The front idler of a rubber track sits in a sliding fork. Design the fork's side piece, two to a fork and 240 a year.

Datum is the idler's axle and the middle of the track. The idler's hub is 128 mm wide, and your inner face is 69 mm from the middle. The axle's end sits in a 40 mm cup that passes through you and has a 50 mm rim, 5 mm thick, on your outer face. The frame's wall is at 90 mm. Sideways knocks go from that rim to the wall. Two fixed rails, one above and one below, guide you with 61 mm between them. The cross-piece that the tensioner pushes on begins 117 mm behind the axle, and the push comes 10 mm above the axle's height. The fork slides 74 mm in all. A stone in the track loads the idler with 29 kN, half on each side. It runs in grit, without grease.

The cheek carries 14.5 kN from the cross-piece to the axle and slides between two rails. A flat bar of S355, 153 × 60 × 15 mm, laser cut, does both.

Its height of 60 mm leaves 0.5 mm at each rail, loose enough for grit. Thickness is limited by the frame: 69 + 15 + 5 mm of cup rim comes to 89 mm, so the rim clears the wall by 1 mm and then bears on it when the idler is pushed sideways.

Behind the axle the full section of 900 mm² sees 16 MPa of compression. The push, 10 mm above the axle, tips the fork against its rails and can add 14,500 × 10/(15 × 60²/6) = 16 MPa of bending; the two make 32 MPa, which is little for S355. The cup presses on its hole with 14,500/(40 × 15) = 24 MPa. The hole is 40.3 mm, so the cup goes in by hand. In front of the axle the plate ends after 36 mm, which keeps 16 mm of metal before the hole; above and below it there is 10 mm. Its front corners have a 12 mm radius. The square rear end butts against the cross-piece and is welded there.

CAD program (CadQuery, mm):

```python
"""Fork cheek. The axle runs along z through the origin, x points rearward, and z = 0 is the inner face, 69 mm from the middle of the track."""

import cadquery as cq

CUP_D = 40
CUP_PLAY = 0.3
FORK_T = 15
FORK_HEIGHT = 60
FORK_LENGTH = 117

result = (
    cq.Workplane("XY")
    .box(FORK_LENGTH + 36, FORK_HEIGHT, FORK_T, centered=(False, True, False))
    .translate((-36, 0, 0))
    .edges("|Z and <X")
    .fillet(12)
    .cut(cq.Workplane("XY").circle((CUP_D + CUP_PLAY) / 2).extrude(FORK_T))
)
```
